On a work holder that turns over, an air cylinder pushes a clamping jaw along a steel shelf. Design the support that carries this cylinder and, above it, the sensor that looks for the work.

Heights are from the shelf's top, on which the support stands. The cylinder's axis is at 55 mm. It is an ISO 15552 unit of 40 mm bore: a 35 mm collar, and four M6 threads on a 38 mm square. The jaw in front of it is 137 mm high, and the sensor must look over it. The sensor's foot is 112 mm long across the cylinder, with two M5 screws, 28 mm to each side of the cylinder's centre line.

Worst thrust is 625 N, at 5 bar. Across the cylinder the shelf is 268 mm wide there. Weld spatter, fume, and a half turn and back in every cycle. 24 a year.

A single upright plate does both jobs. It is mild steel, 12.7 mm thick, laser cut, 140 mm wide and 142 mm high, so the sensor sits 5 mm above the jaw's top and its 112 mm foot has plate under its whole length.

Thrust bends the plate at the weld: 625 N × 55 mm = 34 N m, about 9 MPa. The thickness is there for the top edge, where the sensor's two M5 holes are tapped 16 mm deep and still have nearly 4 mm of steel on each side.

The cylinder's collar locates in a 35.4 mm hole, with four 6.6 mm holes round it on the 38 mm square. Those and the edge threads are drilled after cutting. The bottom corners stay square for the weld; the top ones are rounded by 4 mm. It is painted with the holder.

CAD program (build123d, mm):

```python
"""Rear upright. Its origin lies on the cylinder's axis, 55 above the shelf's top; y is up."""

from collections import namedtuple
from build123d import *

PLATE = 12.7
Ram = namedtuple("Ram", "bore stroke side length cap bolts screw collar collar_h rod shoulder thread pitch thread_l out")
CLAMP_RAM = Ram(40, 25, 54, 130, 33, 38, 6, 35, 20, 16, 30, 12, 1.25, 24, 22)  # ISO 15552
SHELF_Z = 900
WORK_Z = 955
Row = namedtuple("Row", "x work jaw step front rear sensor")  # x; the work's length; the jaw's width, height and depth; depth of its step; width and height of both uprights; the sensor's size
ROWS = {"left": Row(372, 100, (130, 136, 70), 26, (84, 116), (140, 142), (112, 56, 28)), "right": Row(375, 56, (70, 144, 32), 12, (68, 128), (96, 156), (78, 40, 28))}
CLEAR = {3: 3.4, 4: 4.5, 5: 5.5, 6: 6.6, 8: 9, 10: 11, 12: 13.5, 14: 15.5, 16: 18}
CUT = Mode.SUBTRACT
X, Y, Z = Vector(1, 0, 0), Vector(0, 1, 0), Vector(0, 0, 1)


def face(origin, out, along=None):
    """A face to work on: its z points out of the metal."""
    return Plane(origin, x_dir=along or (Y if abs(out.X) > 0.9 else X), z_dir=out).location


def level(z, x=0, y=0, out=1):
    return face((x, y, z), Z * out)


def grid(w, h):
    return sorted({(i * w / 2 + 0.0, j * h / 2 + 0.0) for i in (-1, 1) for j in (-1, 1)})


def turned(*profile):
    """A solid about z from (radius, z) corners; a third number rounds that corner."""
    with BuildPart() as solid:
        with BuildSketch(Plane.XZ) as half:
            Polygon(*[p[:2] for p in profile], align=None)
            for r, z, radius in (p for p in profile if len(p) > 2):
                fillet(half.vertices().sort_by_distance((r, z))[0], radius)
        revolve(axis=Axis.Z)
    return solid.part


def outline(*corners):
    """A sketch from (x, y) corners; a third number rounds that corner."""
    with BuildSketch() as shape:
        Polygon(*[p[:2] for p in corners], align=None)
        for x, y, radius in (p for p in corners if len(p) > 2):
            fillet(shape.vertices().sort_by_distance((x, y))[0], radius)
    return shape.sketch


def prism(on, sketch, height, taper=0):
    with BuildPart() as solid:
        with BuildSketch(Plane(on)):
            add(sketch)
        extrude(amount=height, taper=taper)
    return solid.part


def cut_at(on, spots, tool):
    add([tool.moved(on * Pos(x, y)) for x, y in spots], mode=CUT)


def holes(on, spots, d, depth):
    cut_at(on, spots, Solid.make_cylinder(d / 2, depth, Plane((0, 0, -depth))))


def tapped(on, spots, d, depth):
    """Blind holes that end in the drill's point."""
    cut_at(on, spots, turned((0, 0), (d / 2, 0), (d / 2, -depth), (0, -depth - 0.3 * d)))


SENSOR_SCREWS = grid(56, 0)
side = "left"
end = "rear"

(wide, high), low = getattr(ROWS[side], end), SHELF_Z - WORK_Z
with BuildPart() as plate:
    add(prism(level(0), outline((-wide / 2, low), (wide / 2, low), (wide / 2, low + high, 4), (-wide / 2, low + high, 4)), PLATE))
    holes(level(PLATE), [(0, 0)], CLAMP_RAM.collar + 0.4, PLATE)
    holes(level(PLATE), grid(CLAMP_RAM.bolts, CLAMP_RAM.bolts), CLEAR[6], PLATE)
    if end == "rear":
        tapped(face((0, low + high, PLATE / 2), Y), SENSOR_SCREWS, 5, 16)

result = plate.part
```
